Behind each charging bar of a driverless truck, a conductor must carry 100 A from the bar to a cable. Take the bar's flat back face as datum. The bar is 4.8 mm thick and held at its middle by a countersunk M6 × 25 screw from the front. Behind it lie 12 mm of insulator, with a slot of 24 × 19.2 mm, and then a painted steel panel 4.8 mm thick with a window 34 mm high. The cable ends in a lug with a palm 3 mm thick for an M8 × 16 screw with a washer of 1.6 mm, and must sit at least 20 mm behind the panel. Fitters tighten one screw from the front and the other from behind, with no room for a second spanner. Yearly need: 300.

The joint has to be copper on copper, and the piece must not turn while either screw is tightened. Copper hexagon bar does both: 19.05 mm across flats, it drops into the 19.2 mm slot and is held by its flats.

I saw it to 45 mm, which puts the lug 28 mm behind the steel panel. The flats stay about 7 mm from the window's upper and lower edges.

Each end is drilled and tapped. The M6 hole is 24 deep, and a bottoming tap threads at least 21 of it, because the screw reaches 20 mm in. The M8 hole is 16 deep, with at least 12 of thread for about 11 mm of screw. That leaves 5 mm of solid copper between them, or 1.5 mm between the points that the drills leave. Around the larger thread, 264 mm² of copper carries 100 A at 0.4 A/mm², so the stud adds hardly any heat.

CAD program (FreeCAD, mm):

```python
"""Charge stud. The bar's middle screw draws its face, at z = 0, against the bar: copper on copper"""

import math

import FreeCAD as App
import Part
from FreeCAD import Vector

CHARGE_STUD = (19.05, 45)
Z = Vector(0, 0, 1)


def sin(angle):
    return math.sin(math.radians(angle))


def cos(angle):
    return math.cos(math.radians(angle))


def ring(radius, count, start=0):
    return [Vector(radius * cos(start + 360 * k / count), radius * sin(start + 360 * k / count), 0) for k in range(count)]


flats, length = CHARGE_STUD
corners = ring(flats / 2 / cos(30), 6)
stud = Part.Face(Part.makePolygon(corners + corners[:1])).extrude(Z * length)
stud = stud.cut(Part.makeCylinder(6 / 2, 24, Vector(0, 0, 0), Z))
stud = stud.cut(Part.makeCylinder(8 / 2, 16, Vector(0, 0, length), -Z))

result = stud
Part.show(result)
```
